On the front of a pneumatic piston, a ring magnet and an O-ring sit on a hub 11.9 mm across with a 9 mm bore. This part shuts them in. It bears on the hub's end, the datum, and is clamped there with about 3 kN by the shoulder of a 12 mm pin, whose 9 mm pilot passes through it with an O-ring and has a 0.4 mm fillet at the shoulder. It squeezes the magnet's O-ring, 12 × 1.5 mm, and carries a soft end pad with a 14.6 mm hole, a 1 mm lip and a 15.6 mm recess, 2.5 mm high, which must land before any metal does. All of it moves in a 20 mm bore without touching it, under air up to 10 bar. The yearly need is 5,000.

A ring this small and wholly round is turned from 6061-T6 bar, parted off and faced to thickness.

A flange 19.2 mm across and 1.5 mm thick covers the magnet and stays 0.4 mm clear of the bore. In front of it stands a 1.7 mm nose: a 14.6 mm neck for the pad's lip and a 15.4 mm bead that the pad snaps over. The pad stands 0.8 mm proud of the nose, so it lands first.

The 9 mm bore has a 0.7 mm long lead-in at the front. It lets the pilot's O-ring in and clears the fillet at the pin's shoulder, so the shoulder seats flat. About 30 mm² of contact remains there, and 3.1 kN makes some 105 MPa, well under the yield of 6061-T6.

CAD program (CadQuery, mm):

```python
"""Magnet cover. The front half of the piston: it shuts the magnet in and carries the front pad. It bears on the hub at z = 0."""

import cadquery as cq

BORE = 20  # H9
BREAK = 0.2  # broken edges
LEAD = 0.4  # lead-in chamfers
SEAL_LEAD = 0.7  # length of a 30 degree lead-in that a seal passes
PILOT_SIZE = 9
PISTON_D = BORE - 0.8  # the flange stays 0.4 mm clear of the bore all round
COVER_T = 1.5
NOSE_D, NOSE_NECK, NOSE_L = 14.6, 1.1, 1.7
BEAD_D, BEAD_LEAD = 15.4, 0.3
COVER_L = COVER_T + NOSE_L


def half_section(points):
    """A sketch through (radius, z) points, to be revolved about z."""
    return cq.Workplane("XZ").polyline(points).close()


def nose(root, way):
    """(radius, z) along the neck and bead that hold an end pad, from root to tip."""
    points = [(NOSE_D / 2, 0), (NOSE_D / 2, NOSE_NECK), (BEAD_D / 2, NOSE_NECK), (BEAD_D / 2, NOSE_L - BEAD_LEAD), (BEAD_D / 2 - BEAD_LEAD, NOSE_L)]
    return [(radius, root + way * z) for radius, z in points]


r, pilot = PISTON_D / 2, PILOT_SIZE / 2
cover = half_section([
    (pilot, BREAK), (pilot + BREAK, 0), (r - BREAK, 0), (r, BREAK), (r, COVER_T - BREAK), (r - BREAK, COVER_T), *nose(COVER_T, 1),
    (pilot + LEAD, COVER_L), (pilot, COVER_L - SEAL_LEAD)]).revolve(360, (0, 0, 0), (0, 1, 0))

result = cover
```
